Requirements for the heat path between a motor controller's transistors and the metal end cover:

- Six transistors, each 3.3 x 3.3 mm and 1 mm high, at radii 12.8 and 16.9 from the shaft axis, at 220°, 250° and 280°.
- The cover's ribs stand 1.6 mm from their faces. Manufacturing tolerances move this gap, and the path must stay closed.
- The cover is metal; the transistors must be insulated from it.
- A screw head, 3.8 mm across, stands at radius 17, at 300°. Keep clear of it.
- Inside the housing the free radius is 20 mm.
- The cover is closed blind, so the part must stay where it is laid.

Some 20,000 are needed yearly, placed by hand.

A gap that varies calls for something soft. Ceramic-filled silicone conducts heat, insulates, and at 2 mm thick is squeezed by 20% in the 1.6 mm gap, so it keeps touching both sides when the gap grows a little. Both its faces are tacky, which holds it in place until the cover is on.

One piece covers all six transistors, so there is one part to lay instead of six. It is a ring's sector from radius 10.7 to 18.9, spanning 78 degrees about the middle pair. The transistors' inner edges reach out to about 38 degrees from that middle, just inside the pad; the screw head begins at about 44, just outside it.

Sheet cut on a steel-rule die suits this flat outline, with its two ends rounded at the corners.

The part in CadQuery (millimetres):

```python
"""Thermal pad."""

import math
import cadquery as cq

BRIDGE_ANGLES = (220, 250, 280)
PAD_T, PAD_IN, PAD_OUT, PAD_SPAN = 2, 10.7, 18.9, 78  # the cover squeezes it to 1.6


def polar(r, angle):
    return (r * math.cos(math.radians(angle)), r * math.sin(math.radians(angle)))


def pad_corners():
    """A ring's sector, centred on the middle half bridge."""
    eighth = PAD_SPAN / 8
    side = lambda r, way: [(*polar(r / math.cos(math.radians(eighth)), BRIDGE_ANGLES[1] + way * k * eighth), bend) for k, bend in ((-4, 1), (-2, 0.9 * r), (0, 0.9 * r), (2, 0.9 * r), (4, 1))]
    return side(PAD_OUT, 1) + side(PAD_IN, -1)


corners = pad_corners()
pad = cq.Workplane("XY").polyline([c[:2] for c in corners]).close().extrude(PAD_T)
for x, y, bend in corners:
    pad = pad.edges(cq.selectors.NearestToPointSelector((x, y, PAD_T / 2))).fillet(bend)

result = pad
```
